Holds a precision bearing pair in the arm of an aluminium yoke. Distances run outward from the arm's inner face.
- Arm: bore 126, wide enough for a shaft flange to pass first; seat for a flange at 43, in a 152 recess, six M5 on a 138 circle.
- Bearings: 50 × 80 × 16, two with a 10 mm spacer, standing from 8 to 50. Outer abutment 72. On one side of the machine the pair must be free to slide 1 mm each way.
- Shaft: 80 diameter up to 3, turning; dust must be kept out without rubbing.
- Clamp ring on the outer end, at 51: six M4 on 93.
- A brake on one side: three M4 on 138, midway between sleeve screws.
- About 500 N radial load; alignment within hundredths of a millimetre.
- Room temperature, changing by some 10 °C. 24 a year.

Aluminium round a steel bearing of 80 mm would open by about 0.009 mm in 10 °C. Steel C45 grows with the rings, so the fit holds. The sleeve is turned, then ground.

The 80.02 bore is 44 long for a 42 stack, which gives the sliding pair 1 mm at each end. Where the pair is fixed, a ring at the inner end and the clamp ring's nose fill that room.

The sleeve's 81 bore at the inner end is 4.5 deep. On the sliding side, 1 mm outward takes the shaft's 80 shoulder from 3 to 4, where it would meet the step of a bore 4 deep and could rub. The depth of 4.5 keeps 0.5 mm free and leaves the bearing's lip 2.5 thick.

Outside, the sleeve touches the arm only on two lands, 8 and 10 long, ground to 0.01 play. Between them it is waisted to 96. Contact at the ends holds the axis best, and the waist saves about 1 kg.

The nose lies flush with the arm, and its 81 bore leaves 0.5 mm round the shaft as a dust labyrinth. The 150 flange is 8 thick, and takes the sleeve screws and the brake's threads on one circle.

CAD program (FreeCAD, mm):

```python
"""Pitch sleeve. z runs outward from the first bearing's face, 8 outside the arm's inner face."""

import FreeCAD as App
import Part
from FreeCAD import Vector

EDGE = 0.5  # lead-in and edge break
SQUARE_FIT = 0.01  # play of the ground pilots that keep the pitch axis in line, each ground to suit its seat
SLIDING_SEAT = 0.02
PITCH_OF = {3: 0.5, 4: 0.7, 5: 0.8, 6: 1, 8: 1.25, 10: 1.5, 12: 1.5, 16: 1.5, 20: 1.5}  # from M12, the fine threads of glands and plungers
CLEARANCE = {3: 3.4, 4: 4.5, 5: 5.5, 6: 6.6, 8: 9, 10: 11}  # ISO 273
ARM_IN = 195
TRUNNION_D = 80

BEARING_D, BEARING_W = 80, 16  # 7010 pair
SPACER = 10
ABUT_D = 72  # shoulder of the outer ring
BEARINGS_END = 2 * BEARING_W + SPACER
PITCH_ZERO = 203
PITCH_SLEEVE_D = 126
SLEEVE_FLANGE_D = 150
SLEEVE_FLANGE_T = 8
SLEEVE_PCD = 138
SLEEVE_SCREWS = 6
SLEEVE_WAIST_D, SLEEVE_WAIST = 96, (0, 25)  # the pitch sleeve bears in the yoke at its two ends
CLAMP_NOSE = 1
CLAMP_SCREWS = 6
FLOAT = 1  # the left pair slides this far each way; on the right a ground ring fills that room
LABYRINTH_DEPTH = 4.5  # the trunnion's shoulder comes to 4 when the left pair slides outward


def turned(corners):
    """A round piece from its (diameter, z) corners; a third size chamfers that corner."""
    points = []
    for i, c in enumerate(corners):
        p = Vector(c[0] / 2, 0, c[1])
        if len(c) == 3:
            for q in (corners[i - 1], corners[(i + 1) % len(corners)]):
                along = Vector(q[0] / 2, 0, q[1]) - p
                along.normalize()
                points.append(p + along * c[2])
        else:
            points.append(p)
    half = Part.Face(Part.makePolygon(points + points[:1]))
    return half.revolve(Vector(0, 0, 0), Vector(0, 0, 1), 360)


def circle(tool, pcd, n, z, start=0):
    """n copies of a tool on a circle."""
    placed = tool.translated(Vector(pcd / 2, 0, z))
    return [placed.rotated(Vector(0, 0, 0), Vector(0, 0, 1), start + 360 * k / n) for k in range(n)]


def through_hole(d, depth):
    """Cutter down from z = 0, 1 longer than the hole at each end."""
    return Part.makeCylinder(d / 2, depth + 2, Vector(0, 0, -depth - 1))


def tapped_hole(m, depth):
    """Cutter of a blind thread with its core hole and drill point, down from z = 0."""
    core = round(m - PITCH_OF[m], 1)
    drilled = depth + 3 * PITCH_OF[m]
    return turned([(0, 0), (m, 0), (m, -depth), (core, -depth), (core, -drilled), (0, -drilled - 0.3 * core)])


SLEEVE_END = BEARINGS_END + CLAMP_NOSE
SLEEVE_SEAT = SLEEVE_END - SLEEVE_FLANGE_T
SLEEVE_NOSE = ARM_IN - PITCH_ZERO
PITCH_SEAT = BEARING_D + SLIDING_SEAT
PITCH_SLEEVE_CORNERS = [  # the nose lies flush with the arm, and makes a labyrinth with the trunnion
    (TRUNNION_D + 1, SLEEVE_NOSE, EDGE), (PITCH_SLEEVE_D - SQUARE_FIT, SLEEVE_NOSE, EDGE), (PITCH_SLEEVE_D - SQUARE_FIT, SLEEVE_SEAT), (SLEEVE_FLANGE_D, SLEEVE_SEAT, EDGE),
    (SLEEVE_FLANGE_D, SLEEVE_END, EDGE), (PITCH_SEAT, SLEEVE_END, EDGE), (PITCH_SEAT, -FLOAT), (ABUT_D, -FLOAT, EDGE),
    (ABUT_D, SLEEVE_NOSE + LABYRINTH_DEPTH, EDGE), (TRUNNION_D + 1, SLEEVE_NOSE + LABYRINTH_DEPTH)]

sleeve_screws = circle(through_hole(CLEARANCE[5], SLEEVE_FLANGE_T), SLEEVE_PCD, SLEEVE_SCREWS, SLEEVE_END)
clamp_screws = circle(tapped_hole(4, 9), BEARING_D + 13, CLAMP_SCREWS, SLEEVE_END, 30)
brake_screws = circle(through_hole(4, SLEEVE_FLANGE_T), SLEEVE_PCD, 3, SLEEVE_END, 90)

waist = turned([(SLEEVE_WAIST_D, SLEEVE_WAIST[0]), (SLEEVE_FLANGE_D, SLEEVE_WAIST[0]),
                (SLEEVE_FLANGE_D, SLEEVE_WAIST[1]), (SLEEVE_WAIST_D, SLEEVE_WAIST[1])])

sleeve = turned(PITCH_SLEEVE_CORNERS).cut(waist)
for hole in sleeve_screws + clamp_screws + brake_screws:
    sleeve = sleeve.cut(hole)

result = sleeve
Part.show(result)
```
